This is the rear half of a gear case in a toy robot's chest; 100,000 are needed a year. The case splits through all its axes. Datum: the motor axis, x across, y up.

- Motor: can front at x = −3, 25 mm long, 20.1 mm across and 15.1 over its flats, boss Ø6.1.
- Steel pins Ø2 along x: at y = 12.5 (x −14.4 to −2.4), 25 (−11 to 13) and 37.5 (−7.6 to 16.4).
- Output shaft at y = 51.5, with Ø7 journals. Its gear is Ø23.6, from x = 5.3 to 12.8; the other wheels are at most Ø20.6. From x = −17.5 to 0.5 the shaft wears a sleeve, which tapers from Ø6.9 to Ø6.6 and has the switch's cam at its outer end.
- Output torque 0.6 N m at a pitch radius of 11.5 mm.
- A 5 × 5 × 3 mm switch faces the shaft at (−16, 46.3).
- The chest has screw points at (−17.5, 3), (11.5, 12.5) and (−9.5, 62); the front half has them at (19.5, 43.5) and (−1.5, 58.5).
- Free depth behind the split: 16 mm. Grease must stay inside.

The output tooth force is 0.6 / 0.0115 = 52 N, and it acts across the split, so it tries to open the case. The flange is therefore 2.6 mm thick, and screws pass through it close to the shaft as well as at the motor.

I mould the half in ABS. With the split through the axes, every pin seat is an open half-round groove that leaves the tool without slides. The pins lie in Ø2.04 grooves and the shaft's journals in a Ø7.1 bore.

That bore is 3.55 mm deep and the flange only 2.6 mm, so with the flange alone the shaft would lie, left of the gear, in a slot that is open behind. The bore also cuts 0.25 mm into the gear room, between x = −5.3 and 4.9, so grease would creep out past the sleeve, through a gap of up to 0.25 mm. A half-round back of 4.75 mm radius therefore closes the slot, from x = −12.9 to x = 4, inside the wall beside the output gear. That puts 1.2 mm of ABS behind the sleeve and stays 0.6 mm clear of the Ø4.9 screw head at (−1.5, 58.5). The back is added before the gear room is cut: below y = 48.2 it would stand in the way of the wheel on the third pin, which reaches y = 47.8. The front half needs the same back, of the same radius and length, or its own slot lets the grease out; I ask its designer for it. The gap along the sleeve stays, 7.6 mm long from the room to x = −12.9 and 0.12 mm wide at its outer end, so the grease must be a stiff one, NLGI 2.

The room is 12.2 mm deep, which clears the largest gear by 0.4 mm. A 1.6 mm wall behind it brings the depth to 13.8 mm. The side of the room is stepped so that each wheel has a wall at its back, and a tongue between two wheels keeps the first gear in place. Half of the switch sits in a close pocket in the flange, with a shallower slot for its terminals.

The model, in CadQuery:

```python
"""Arm case back."""

import math
import cadquery as cq

SLIGHT = 0.6  # draft of ribs, bosses and bores
GLUE = 0.03
CLEAR_D = 2.9
MODULE = 0.5
PINION_TEETH = 10
WHEEL_TEETH = 40
ARM_GEAR_TEETH = 46
WHEEL_WIDE, PINION_WIDE, ARM_GEAR_WIDE, GEAR_GAP = 3, 3.6, 7.5, 0.4
LEVEL = WHEEL_WIDE + GEAR_GAP  # from one wheel to the next
CENTRES = MODULE * (PINION_TEETH + WHEEL_TEETH) / 2
ARM_CENTRES = MODULE * (PINION_TEETH + ARM_GEAR_TEETH) / 2
PIN_D = 2
PIN_LONG = 12
ARM_PIN_LONG = 24
MOTOR_D = 20.1
MOTOR_FLATS = 15.1
MOTOR_LONG = 25
MOTOR_BOSS_D = 6.1
CASE_WALL, CASE_FLANGE, GEAR_ROOM = 1.6, 2.6, 10.7
MOTOR_X = -3  # the can's front, in a gear case; the axes lie along x and the train runs along y
FIRST_WHEEL_X = -11.7
GEAR_HUB_R, GEAR_HUB_HALF = 3.5, 8.5
ARM_GEAR_X = FIRST_WHEEL_X + 5 * LEVEL + ARM_GEAR_WIDE / 2
DOG_X = ARM_GEAR_X + GEAR_HUB_HALF  # the output gear's hub ends here; the switch's cam starts as far out on the other side
ARM_AXES = (0, CENTRES, 2 * CENTRES, 3 * CENTRES, 3 * CENTRES + ARM_CENTRES)  # motor, three pins, cross shaft
ARM_CASE_SCREWS, BEARING_SCREWS = ((-17.5, 3), (11.5, 12.5), (-9.5, 62)), ((19.5, 43.5), (-1.5, 58.5))
CAM_THICK = 3
INDEX_SWITCH = (5, 5, 3)
INDEX_R = 5.2


def cos(angle):
    return math.cos(math.radians(angle))


def tan(angle):
    return math.tan(math.radians(angle))


def outline(corners, grow=0, z=0):
    """A closed wire through corners (x, y, and a radius if rounded), moved outward by grow."""
    points, edges, ends = [cq.Vector(c[0], c[1], z) for c in corners], [], []
    hand = math.copysign(1, sum(a.cross(b).z for a, b in zip(points, points[1:] + points[:1])))
    for k, (corner, point) in enumerate(zip(corners, points)):
        come, go = (point - points[k - 1]).normalized(), (points[(k + 1) % len(points)] - point).normalized()
        turn = math.degrees(math.atan2(come.cross(go).z, come.dot(go)))
        point = point + (come + go).normalized().cross(cq.Vector(0, 0, hand)) * (grow / cos(turn / 2))
        radius = max(corner[2] + grow * math.copysign(1, turn * hand), 0.3) if len(corner) > 2 else 0
        reach = radius * tan(abs(turn) / 2)
        middle = point + (go - come).normalized() * (radius * (1 / cos(turn / 2) - 1))
        ends.append((point - come * reach, middle, point + go * reach, radius))
    for (start, middle, end, radius), following in zip(ends, ends[1:] + ends[:1]):
        if radius:
            edges.append(cq.Edge.makeThreePointArc(start, middle, end))
        edges.append(cq.Edge.makeLine(end, following[0]))
    return cq.Wire.assembleEdges(edges)


def prism(corners, high, draft=SLIGHT, grow=0):
    """The outline at the parting plane, carried up to high: it narrows by the draft."""
    return cq.Solid.makeLoft([outline(corners, grow), outline(corners, grow - high * tan(draft), high)], True)


def oblong(x0, x1, y0, y1):
    return (x0, y0), (x1, y0), (x1, y1), (x0, y1)


def groove(d, start, end):
    """A round seat between two points of the parting plane."""
    way = cq.Vector(*end, 0) - cq.Vector(*start, 0)
    plane = cq.Plane(origin=(*start, 0), xDir=(0, 0, -1), normal=way)
    return cq.Workplane(plane).circle(d / 2).extrude(way.Length).val()


def group(solids):
    """Several solids on one workplane, to be joined or cut together."""
    return cq.Workplane("XY").newObject(solids)


def wheel_x(stage):
    """Where a stage's wheel begins along its pin."""
    return FIRST_WHEEL_X + stage * LEVEL


def left_wall(axes):
    """The stepped side of a train's room, seen along the pull: each wheel has a wall at its back."""
    corners = [(wheel_x(0) - 0.7, -4.2)]
    for stage, y in enumerate(axes[1:-1]):
        corners += [(corners[-1][0], y + GEAR_ROOM), (wheel_x(stage + 1) - GEAR_GAP, y + GEAR_ROOM)]
    return corners


def arm_room(last_r, tongue):
    """The train doubles back: its second and third pins each carry two gears. A tongue between two of their wheels keeps the first gear in place."""
    left, first, third, end = left_wall(ARM_AXES), ARM_AXES[2] - GEAR_ROOM, ARM_AXES[3] - 3.7, ARM_AXES[-1] + last_r
    near, back = MOTOR_X - CASE_WALL, wheel_x(3) - GEAR_GAP
    relay, far = wheel_x(3) + WHEEL_WIDE + PINION_WIDE + 0.25, wheel_x(5) + ARM_GEAR_WIDE + GEAR_GAP
    step = ((near, first + tongue), (back, first + tongue), (back, first)) if tongue else ((near, first),)
    left[-1] = (wheel_x(5) - GEAR_GAP, left[-1][1])
    return (near, -4.2), *step, (relay, first), (relay, third), (far, third), (far, end), (left[-1][0], end), *left[::-1]


MOTOR_ROOM = oblong(MOTOR_X - 0.05, MOTOR_X + MOTOR_LONG + 0.15, -MOTOR_FLATS / 2 - 0.12, MOTOR_FLATS / 2 + 0.12)
MOTOR_HIGH = MOTOR_D / 2 + 0.1


def pin_x(stage):
    return wheel_x(stage) + (WHEEL_WIDE + PINION_WIDE - PIN_LONG) / 2


def case_body(room, high):
    return group([
        prism(room, high + CASE_WALL, grow=CASE_WALL),
        prism(MOTOR_ROOM, MOTOR_HIGH + CASE_WALL, grow=CASE_WALL - 0.2),
    ])


def case_rooms(room, high, axes, pins):
    """The rooms of gears and motor, the seats of the motor's boss and the pins, and the way to the motor's terminals."""
    end = MOTOR_X + MOTOR_LONG
    return group([
        prism(room, high),
        prism(MOTOR_ROOM, MOTOR_HIGH),
        groove(MOTOR_BOSS_D + 0.1, (MOTOR_X - 2, 0), (MOTOR_X + 1, 0)),
        prism(oblong(end - 1, end + 6, -3.25, 3.25), MOTOR_HIGH - 1.5),
        *(groove(PIN_D + 0.04, (pin_x(stage) - 0.1, y), (pin_x(stage) + long + 0.1, y))
          for stage, (y, long) in enumerate(zip(axes[1:], pins))),
    ])


HOME_SWITCH = (CAM_THICK / 2 - DOG_X, ARM_AXES[-1] - INDEX_R)  # the middle of its face, in the arm case

last_r, top, (x, y), (long, wide, thick) = MODULE * ARM_GEAR_TEETH / 2 + 0.7, ARM_AXES[-1], HOME_SWITCH, INDEX_SWITCH

flange = prism(
    ((-21, -1, 3), (-15, -7, 1), (-4, -7), (15.5, 8), (15.5, 30), (23, 39, 2), (23, 47, 2), (16.5, 47), (16.5, top + 14.5, 3),
     (-13, top + 14.5, 3), (-13, y), (x - 4.2, y, 0.5), (x - 4.2, y - long - 1, 0.5), (-13, y - long - 1), (-13, 35), (-16.5, 24), (-16.5, 8),
     (-21, 7, 1)),
    CASE_FLANGE,
)
case = cq.Workplane(obj=flange).union(case_body(arm_room(last_r, 0), last_r))

# A half-round back closes the shaft's bore, which is deeper than the flange; the gear room is cut from it below
back_r = GEAR_HUB_R + 0.05 + 1.2
shaft_back = (
    cq.Workplane("YZ", origin=(-12.9, top, 0))
    .moveTo(back_r, 0)
    .threePointArc((0, back_r), (-back_r, 0))
    .close()
    .extrude(16.9)
)
case = case.union(shaft_back)

case = case.cut(case_rooms(arm_room(last_r, 7), last_r, ARM_AXES, (PIN_LONG, ARM_PIN_LONG, ARM_PIN_LONG)))
case = case.cut(group([groove(2 * (GEAR_HUB_R + 0.05), (-15, top), (18, top))]))

# the home switch and its terminals
case = case.cut(group([
    prism(oblong(x - half, x + half, low, y + 1), deep, 0)
    for half, low, deep in ((wide / 2 + GLUE, y - long - GLUE, thick / 2 + GLUE), (2.1, y - long - 2, 0.5))
]))

screws = cq.Workplane("XY").pushPoints(ARM_CASE_SCREWS + BEARING_SCREWS).circle(CLEAR_D / 2).extrude(CASE_FLANGE)
case = case.cut(screws)

# the back half lies below the parting
result = case.mirror("XY")
```
